- The pedestal of a 5 kg robot arm: it joins the first joint to a bench plate, and lets the supply cable in.
- Datum: the mounting face, z = 0.
- Below: four M8 on a 132 circle at 45° and every 90°, screws 20 long into a 10 mm plate; two 8 mm dowels on the same circle at 90° and 270°, standing 7 high.
- Above, at z 90.2: a clamped seam. It needs a rib 92 across with 30° flank on a neck of 85, bore 79.2, and sixteen V pockets 2.3 deep, one wider. The cover band rests on a shoulder 116 across at z 83.2.
- Cable grommet 12 across at 0°, z 11. The cable's screen needs an M4 earth screw on bare metal inside.
- Load: 150 Nm, twisting or tipping.
- Indoors, IP54 above the plate.
- 8,000 a year.

The seam's neck is the weakest ring: 150 Nm on 85/79.2 mm gives about 10 MPa, so 6061 is ample. Heavy tube already has the middle open, and the whole section can be turned.

The outside starts at 151 mm, to cover the bolt circle, and narrows from z 20 to the 116 mm shoulder. The hollow is about 110 mm wide, with room for the cable to turn upward.

The bolts lie under the cone. Four V-shaped scallops open it above them, so a key goes straight down; the wall behind is 4.3 mm at its thinnest. The heads sit at z 11, which leaves 9 mm of each screw for the plate.

One dowel seat is round and the other a radial slot of 8 x 10 mm, so small errors in spacing don't jam it. The earth screw sits in an 8 mm deep pocket, open to the hollow and reached from below before mounting.

The model, in CadQuery:

```python
"""Foot. Mounting face: four holes of 8.5 on a circle of 132, a dowel hole of 8 and a dowel slot of 8 x 10."""

import math
import cadquery as cq

SHOULDER_HEIGHT = 162.5
SHOULDER_OFFSET = 137.8
LEAD = 0.5  # lead-in chamfer
PILOT = 0.02  # a dowel's whole play across its hole or slot
PITCH = {3: 0.5, 4: 0.7, 5: 0.8, 6: 1, 8: 1.25}
CORE = {3: 2.5, 4: 3.3, 5: 4.2, 6: 5, 8: 6.8}
SPOT = {3: 6, 4: 7.6, 6: 11, 8: 14}
POINT = 118
LARGE_R = 58
PORT_SEAM = 65.5
OUT_SEAM = SHOULDER_OFFSET - PORT_SEAM
SEAM_BACK = 7
SEAM_GAP, RIB_R, NECK_R, SEAM_BORE, RIB_LAND, FLANK = 0.15, 46, 42.5, 39.6, 2.85, 30
TEETH = 16
POCKET_H = 2.3
WIDE_TOOTH = 3
SLOPE = math.tan(math.radians(FLANK))
RIB_ROOT = RIB_LAND + (RIB_R - NECK_R) * SLOPE
FOOT_R, FOOT_RIM, FOOT_CIRCLE, FOOT_HOLE, FOOT_SEAT, FOOT_ANGLES = 75.5, 20, 66, 8.5, 11, (45, 135, 225, 315)
SCALLOP_R, SCALLOP_FLANK = 8.2, 42
FOOT_BORE, FOOT_ROOF, DOWEL_D, DOWEL_DEPTH, DOWEL_SLOT, DOWEL_ANGLES = 55, 74, 8, 8, 10, (90, 270)
CABLE_Z = 11
GROMMET_D = 12
EARTH_R = 62
EARTH_ANGLE = 25
EARTH_POCKET = (12, 8)
EARTH_THREAD = 13
FOOT_SEAM = SHOULDER_HEIGHT - OUT_SEAM


def polar(r, angle):
    return r * math.cos(math.radians(angle)), r * math.sin(math.radians(angle))


def chamfered(corners):
    """The points of an outline whose corners (r, z, size) are chamfered."""
    points = []
    for before, here, after in zip(corners[-1:] + corners[:-1], corners, corners[1:] + corners[:1]):
        for other in (before, after) if len(here) > 2 else ():
            share = here[2] / math.dist(here[:2], other[:2])
            points.append(tuple(a + (b - a) * share for a, b in zip(here[:2], other[:2])))
        if len(here) == 2:
            points.append(here)
    return points


def turned(corners):
    """A round piece, from corners (r, z)."""
    return cq.Workplane("XZ").polyline(chamfered(corners)).close().revolve(360, (0, 0), (0, 1))


def drilled(d, depth):
    """A blind hole along +z, with the drill's point."""
    return turned([(0, 0), (d / 2, 0), (d / 2, depth), (0, depth + d / 2 / math.tan(math.radians(POINT / 2)))])


def drill_depth(d, thread):
    return round(thread + 2.5 * PITCH[d], 1)


def tapped(d, thread):
    """A blind thread along +z, with the core hole above it."""
    r, depth = CORE[d] / 2, drill_depth(d, thread)
    return turned([(0, 0), (d / 2, 0), (d / 2, thread), (r, thread), (r, depth), (0, depth + r / math.tan(math.radians(POINT / 2)))])


def vee(k):
    """The k-th V pocket of the clamped seam; the first is wider and clocks the seam."""
    tip = -SEAM_GAP - POCKET_H
    flat = WIDE_TOOTH / 2 if k == 0 else 0
    half = flat - tip / SLOPE
    corners = [(flat, tip), (half, 0), (-half, 0)] + [(-flat, tip)] * (k == 0)
    return (
        cq.Workplane("YZ", origin=(SEAM_BORE - 2, 0, FOOT_SEAM))
        .polyline(corners).close()
        .extrude(RIB_R - SEAM_BORE + 4)
        .rotate((0, 0, 0), (0, 0, 1), 360 / TEETH * k)
    )


def pocketed_rib(z):
    """The V rib of a pocketed flange with its seam at z, from the shoulder's root to the face."""
    return [(NECK_R, z - SEAM_BACK), (NECK_R, z - RIB_ROOT), (RIB_R, z - RIB_LAND), (RIB_R, z - SEAM_GAP)]


def foot_profile():
    return [(FOOT_BORE, 0, LEAD), (FOOT_R, 0, LEAD), (FOOT_R, FOOT_RIM), (LARGE_R, FOOT_SEAM - SEAM_BACK), *pocketed_rib(FOOT_SEAM),
            (SEAM_BORE, FOOT_SEAM - SEAM_GAP), (SEAM_BORE, FOOT_ROOF + 3), (FOOT_BORE - 2, FOOT_ROOF)]


def scallop():
    """The V notch over a foot bolt."""
    tip, far = FOOT_CIRCLE - SCALLOP_R / math.sin(math.radians(SCALLOP_FLANK)) + 1, FOOT_R + 15
    half = (far - tip) * math.tan(math.radians(SCALLOP_FLANK))
    plan = cq.Sketch().polygon([(tip, 0), (far, -half), (far, half), (tip, 0)]).vertices("<X").fillet(SCALLOP_R)
    return cq.Workplane("XY", origin=(0, 0, FOOT_RIM)).placeSketch(plan).extrude(FOOT_SEAM)


def dowel_slot():
    return (
        cq.Workplane("XY")
        .pushPoints([polar(FOOT_CIRCLE, DOWEL_ANGLES[1])])
        .slot2D(DOWEL_SLOT, DOWEL_D + PILOT, DOWEL_ANGLES[1])
        .extrude(DOWEL_DEPTH)
    )


def earth_pocket():
    return (
        cq.Workplane("XY")
        .pushPoints([polar(EARTH_R - 6, EARTH_ANGLE)])
        .slot2D(12 + EARTH_POCKET[0], EARTH_POCKET[0], EARTH_ANGLE)
        .extrude(EARTH_POCKET[1])
    )


EARTH_SEAT = (*polar(EARTH_R, EARTH_ANGLE), EARTH_POCKET[1])

part = turned(foot_profile())
for k in range(TEETH):
    part = part.cut(vee(k))
for a in FOOT_ANGLES:
    part = part.cut(scallop().rotate((0, 0, 0), (0, 0, 1), a))
part = (
    part.copyWorkplane(cq.Workplane("XY", origin=(0, 0, FOOT_RIM)))
    .pushPoints([polar(FOOT_CIRCLE, a) for a in FOOT_ANGLES])
    .cboreHole(FOOT_HOLE, SPOT[8], FOOT_RIM - FOOT_SEAT, FOOT_RIM + 1)
)
cable_hole = (
    cq.Workplane("YZ", origin=(FOOT_BORE - 3, 0, CABLE_Z))
    .circle(GROMMET_D / 2)
    .extrude(FOOT_R - FOOT_BORE + 4)
)
part = (
    part.cut(drilled(DOWEL_D + PILOT, DOWEL_DEPTH).translate((*polar(FOOT_CIRCLE, DOWEL_ANGLES[0]), 0)))
    .cut(dowel_slot())
    .cut(earth_pocket())
    .cut(tapped(4, EARTH_THREAD).translate(EARTH_SEAT))
    .cut(cable_hole)
)

result = part
```
